- Toothed bar under the sliding deck of a pipetting machine; a fixed pinion moves the deck by it, 335.5 mm either way from the middle.
- Datum: pinion's axis, and the seat under the deck.
- Pinion: brass, 20 teeth, module 0.8, 20° pressure angle, pitch radius 8 mm, teeth from 1 to 7 mm below the seat. Its teeth are 0.06 mm thinner than nominal.
- Deck: a shoulder 15.2 mm behind the axis, to lie against; seven M3 threads 12.5 mm behind the axis, 114 mm apart, the middle one at the deck's middle.
- A fixed kerb passes 10.5 mm below the seat; screw heads must clear it too.
- Room lengthwise: 800 mm.
- Load: 41 N along the deck when the motor stalls.
- Spilled samples and 70 % ethanol run past it.
- 150 a year are needed.

Between the pinion's pitch line and the shoulder there are 7.2 mm, and the teeth rise 0.8 mm beyond the line. That makes a bar 8 mm wide. It is 6 mm thick: with M3 cap heads of 3 mm below, it hangs 9 mm down and clears the kerb by 1.5 mm.

I take drawn flat bar in stainless 303, saw it, cut the teeth and drill it. It stands spills and ethanol without a coating that would wear off the teeth.

The travel is 671 mm. There are 279 tooth spaces at 2.513 mm, or 701 mm, so the pinion keeps 15 mm of teeth in hand at each end. The bar is 710 mm long.

The pinion also pushes the rack sideways, with 41 x tan 20° = 15 N. This presses it against the shoulder, so the seven screws needn't locate it. Their holes are 3.4 mm.

The tooth spaces are 0.06 mm wider than nominal; together with the pinion this gives 0.12 mm of backlash.

CAD program (CadQuery, mm):

```python
"""Rack. The x axis is its pitch line, 8 mm behind the pinion's axis; y points to the shoulder, and the top, at z = 6, lies against the deck's seat."""

from math import pi, radians, tan
import cadquery as cq


def grid(xs, ys):
    return [(x, y) for y in ys for x in xs]


def row(count, pitch, middle=0):
    return [middle + (k - (count - 1) / 2) * pitch for k in range(count)]


CLEAR = {2.5: 2.9, 3: 3.4, 4: 4.5, 5: 5.5}
MODULE = 0.8
TEETH = 20
BACKLASH = 0.06
FACE = 6
PINION_Y = 34.5
PITCH_R = MODULE * TEETH / 2
RACK_GAPS = 279
RACK_L = 710
RACK_W = 8
RACK_Y = PINION_Y + PITCH_R
RACK_BOLTS = grid(row(7, 114), [47])


def above(z0, points):
    """The same points, with their y counted from z0: here from the rack's pitch line."""
    return [(u, z - z0) for u, z in points]


half = lambda y: pi * MODULE / 4 + BACKLASH / 2 - y * tan(radians(20))
tip, root = -MODULE, 1.25 * MODULE

profile = [(-RACK_L / 2, tip + RACK_W), (-RACK_L / 2, tip)]
for x in row(RACK_GAPS, pi * MODULE):
    profile += [(x - half(tip), tip), (x - half(root), root), (x + half(root), root), (x + half(tip), tip)]
profile += [(RACK_L / 2, tip), (RACK_L / 2, tip + RACK_W)]

rack = (
    cq.Workplane("XY")
    .polyline(profile)
    .close()
    .extrude(FACE)
    .faces(">Z")
    .workplane(origin=(0, 0, 0))
    .pushPoints(above(RACK_Y, RACK_BOLTS))
    .hole(CLEAR[3])
)

result = rack
```
